The deck of a six-armed drone ties the arm brackets together above the battery. Datum: centre, +y to the tail, mm.

- Six brackets, 32 wide, lie beneath. Their pins are at (±164, 0) and (±98.7, ±132.9), the latter heading outward 62.5° from the x axis. Each takes four M3 screws, 29 and 44 inboard of its pin, 11 either side.
- Full thrust pushes each bracket inward with 650 N.
- M4 leg bolts: (±63.3, ±17), (±87.3, ±17).
- M3 screws: canopy (±105, ±44), antenna (±18, -123), switches (±7, 148).
- A driver reaches screws below at (±103, ±70).
- A 90 x 210 pack drops through. Its end cradles, 100.4 x 223.4 outside, cover |y| above 81 and need backing.
- A hand reaches the plug, 27.5 x 13, at (0, 123). Leads rise at (0, -139) and (14.5, -139).
- The plate closes the hull's rim, including its notches over the brackets, within 300 x 330.
- 300 a year.

Everything here is a hole or an edge in one plane, so I laser-cut a flat sheet and anodise it. The load is compression. Beside the pack, windows and holes leave about 30 mm of width at the narrowest place. At 1.5 mm thick that is 45 mm², and the 580 N that a corner bracket sends along it averages 13 MPa. Buckling decides, not strength, so the openings stay small and the thickness has to be proved by a load test.

The strip behind the tail notch is the weakest. It is 27.5 mm wide, or 24.3 mm at a switch screw's hole. The three brackets of each side push across the craft with 1250 N, and about half of that, 625 N, passes through this strip: 17 MPa. It runs some 150 mm between the corner brackets' screws, and would buckle at 240 N with hinged ends or 950 N with clamped ones. The real ends lie between, so it may bow at full thrust. The load test must push all six brackets at once and watch this strip.

The battery opening is 96 x 216 mm, 3 mm clear of the pack all round. At both ends it widens to 101.4 mm, which leaves 0.5 mm round the cradles, so that the plate's edge backs them when the pack pushes. The widening begins at |y| = 75.5, so that its 5.2 mm corners end at 80.7, just before the cradles' four tips at 81. Begun at 78, those corners would leave the tips 0.01 mm, and the plate would catch there as it goes on. A 56 mm notch at the tail admits a thumb and a finger, with 14 mm for each beside the plug. Tabs 32 mm wide close the hull's notches over the brackets. Holes of 7 mm pass the driver, and 10 mm holes take grommets for the two leads. Two windows each side, 28 x 40 mm, lie beside the pack.

The part in build123d (millimetres):

```python
"""Upper plate."""

import math
from build123d import *

ROTOR_RADIUS = 600
ARM_Z = 506  # the tubes' axes
ARM_TOE = 2.5  # the corner arms are turned toward the centre line by this
ARM_REACH = 436  # hinge pin to rotor axis
TRACK = 505  # between the skids
SKID_Z = 14.5
LEG_SPLAY = 20.5
M3_CLOSE, M3_CLEAR, M4_CLEAR = 3.2, 3.4, 4.5
BRACKET = 32
BRACKET_BACK = -17
BRACKET_SCREWS = [(x, y) for x in (-29, -44) for y in (-11, 11)]
PLATE_T = 1.5
LOWER_TOP = ARM_Z - BRACKET / 2
LOWER_Z = LOWER_TOP - PLATE_T
PLATE_CORNER, PLATE_PLAY = 3, 0.5
DECK_WINDOW = (28, 40)
WING_AT = (74, 57)
WINDOW_R = 9
BATTERY = (90, 210, 66)
BATTERY_PLAY = 3
BATTERY_PAD_T = 6
CRADLE_WALL = 2.2
CRADLE_RETURN = 24
CRADLE_R = 3
CHEEK_PAD_T = 4
PAD_SQUEEZE = 0.25
BAY = [size + 2 * thick * (1 - PAD_SQUEEZE) for size, thick in zip(BATTERY, (CHEEK_PAD_T, BATTERY_PAD_T))]
CRADLE_FROM = BATTERY[1] / 2 - CRADLE_RETURN
CRADLE_LEAD = 5.5  # the opening widens this far before the cradles' tips, which so clear its rounded corners
NOSE_LEAD_Y = -139
NOSE_LEAD_PITCH = 14.5
TAIL_NOTCH, TAIL_NOTCH_R = (56, 48), 12
LEAD_HOLE, LEAD_HOLES = 10, [(x, NOSE_LEAD_Y) for x in (0, NOSE_LEAD_PITCH)]  # receiver, radio
MAST_Y = -123
MAST_PITCH = 36
MAST_SCREWS = [(x, MAST_Y) for x in (-MAST_PITCH / 2, MAST_PITCH / 2)]
SWITCH_SCREWS = [(x, 148) for x in (-7, 7)]
HULL_WALL = 2
SEAM_QUARTER = [(52, -162), (71, -129), (110, -108), (117, -52), (122, -33), (147, -20)]
HULL_SCREWS = [(x, y) for x in (-103, 103) for y in (-70, 70)]
CANOPY_SCREWS = [(x, y) for x in (-105, 105) for y in (-44, 44)]
LEG_TOP_X = TRACK / 2 - (LOWER_Z - SKID_Z) * math.tan(math.radians(LEG_SPLAY))
LEG_SCREWS = [(x, y) for x in (-12, 12) for y in (-17, 17)]
HEADINGS = [60 * k + toe * ARM_TOE for k, toe in enumerate((0, 1, -1, 0, 1, -1))]
ROTOR_AXES = [(ROTOR_RADIUS * math.cos(math.radians(60 * k)), ROTOR_RADIUS * math.sin(math.radians(60 * k)), ARM_Z) for k in range(6)]
PODS = [Location(at, (0, 0, heading)) for at, heading in zip(ROTOR_AXES, HEADINGS)]
HINGES = [pod * Location((-ARM_REACH, 0, 0)) for pod in PODS]
HINGES_IN_PLAN = [Location((0, 0, -ARM_Z)) * hinge for hinge in HINGES]
PLATE_SCREWS = [tuple((hinge * Pos(x, y)).position)[:2] for hinge in HINGES for x, y in BRACKET_SCREWS]
LEG_BOLTS = [(side * (LEG_TOP_X + x), y) for side in (1, -1) for x, y in LEG_SCREWS]


def both_ways(x, y):
    return [(i * x, j * y) for i in (-1, 1) for j in (-1, 1)]


def ring_of(quarter):
    """The whole outline, anticlockwise, from the corners of its front right quarter."""
    right = quarter + [(x, -y) for x, y in reversed(quarter)]
    return right + [(-x, -y) for x, y in right]


def inset(outline, by):
    """The outline with every side moved inward."""
    moved = []
    for before, corner, after in zip(outline[-1:] + outline, outline, outline[1:] + outline[:1]):
        one, two = (Vector(p[1] - q[1], q[0] - p[0]).normalized() for p, q in ((before, corner), (corner, after)))
        shift = (one + two) * (by / (1 + one.dot(two)))
        moved.append((corner[0] + shift.X, corner[1] + shift.Y))
    return moved


UPPER_HOLES = {M3_CLOSE: PLATE_SCREWS + MAST_SCREWS + SWITCH_SCREWS, M3_CLEAR: CANOPY_SCREWS, M4_CLEAR: LEG_BOLTS, 7: HULL_SCREWS}  # 7 lets a driver through


def drilled_plate(outline, holes, thick=PLATE_T):
    with BuildPart() as plate:
        extrude(outline, amount=thick, dir=(0, 0, 1))
        for d, places in holes.items():
            with Locations(*places):
                Hole(d / 2)
    return plate.part


with BuildSketch() as outline:
    Polygon(*inset(ring_of(SEAM_QUARTER), HULL_WALL + PLATE_PLAY), align=None)
    fillet(outline.vertices(), 2 * PLATE_CORNER)
    with Locations(*[hinge * Pos(BRACKET_BACK - 4, 0) for hinge in HINGES_IN_PLAN]):
        RectangleRounded(8, BRACKET, 1)  # tabs close the hull's notches
    RectangleRounded(BATTERY[0] + 2 * BATTERY_PLAY, BATTERY[1] + 2 * BATTERY_PLAY, 6, mode=Mode.SUBTRACT)
    cradle_w, cradle_l = (size + 2 * (CRADLE_WALL + PLATE_PLAY) for size in BAY)
    with Locations(*[(0, side * (cradle_l / 2 + CRADLE_FROM - CRADLE_LEAD) / 2) for side in (-1, 1)]):
        RectangleRounded(cradle_w, cradle_l / 2 - CRADLE_FROM + CRADLE_LEAD, CRADLE_R + CRADLE_WALL, mode=Mode.SUBTRACT)
    with Locations((0, BATTERY[1] / 2 + BATTERY_PLAY)):
        RectangleRounded(*TAIL_NOTCH, TAIL_NOTCH_R, mode=Mode.SUBTRACT)  # a hand reaches the battery's plug
    with Locations(*LEAD_HOLES):
        Circle(LEAD_HOLE / 2, mode=Mode.SUBTRACT)
    with Locations(*both_ways(*WING_AT)):
        RectangleRounded(*DECK_WINDOW, WINDOW_R, mode=Mode.SUBTRACT)

result = drilled_plate(outline.sketch, UPPER_HOLES)
```
